At the nose of a tracked carrier two upright posts hang down between the tracks. This member joins their feet and supports the winch. It is also the first thing to meet a rock.

Heights are from the ground, widths from the centre line. The posts are 50 mm square, with inner faces 185 each side and lower ends at 120. The winch's two side plates, 12 thick, stand on the member at height 190, between 130 and 142 each side. Their feet are 45 long fore and aft, centred on the posts. Nothing may hang lower than 100, or reach more than 40 ahead of the posts' middle, where the hook hangs.

A rope pulled straight down over the nose puts 9.6 kN on it through the two plates. Driving into a rock at full track pull puts 27 kN rearward on its middle. We build 60 machines a year, one each.

The rock sets the size, not the winch. With 27 kN at the middle of a 370 mm span, the rearward moment is 27 × 370 / 4 = 2.5 kN m, counting the ends as free to turn. A hollow section 50 deep, 70 high and 4 thick has 13.2 cm³ in that direction: 190 MPa against 235 for S235.

The winch load is small beside that. Each side plate brings 4.8 kN, 49 mm from a post, which is about 15 MPa.

The height of 70 fills the space from the side plates' feet at 190 down to the posts' lower ends at 120, so nothing projects below the posts. The 50 mm depth matches them fore and aft.

It is sawn square to 370 mm and welded between the posts, with no other work on it.

CAD program (build123d, mm):

```python
"""Winch sill. The origin is the tube's middle, on the centre line and 155 above the ground; x runs across the machine and z up."""

from build123d import *

RAIL_TUBE = (50, 70, 4)
BRACKET_TUBE = (50, 50, 4)
CORNER = 1.5  # outer corner radius, in walls
BRACKET_Y = 210
CUT = Mode.SUBTRACT


def rod(start, end, d, mode=Mode.ADD):
    """A cylinder from point to point, in the part that is being built."""
    way = Vector(end) - Vector(start)
    add(Solid.make_cylinder(d / 2, way.length, Plane(start, z_dir=way)), mode=mode)


def hollow_section(section, length, above=(), below=()):
    """A sawn tube along x, with holes (x, d) in its top and bottom walls."""
    w, h, wall = section
    with BuildPart() as tube:
        with BuildSketch(Plane.YZ):
            RectangleRounded(w, h, CORNER * wall)
            RectangleRounded(w - 2 * wall, h - 2 * wall, (CORNER - 1) * wall, mode=CUT)
        extrude(amount=length / 2, both=True)
        for holes, z in ((above, h), (below, -h)):
            for x, d in holes:
                rod((x, 0, 0), (x, 0, z), d, CUT)
    return tube.part


WINCH_SILL = (RAIL_TUBE, 2 * BRACKET_Y - BRACKET_TUBE[0])

result = hollow_section(*WINCH_SILL)
```
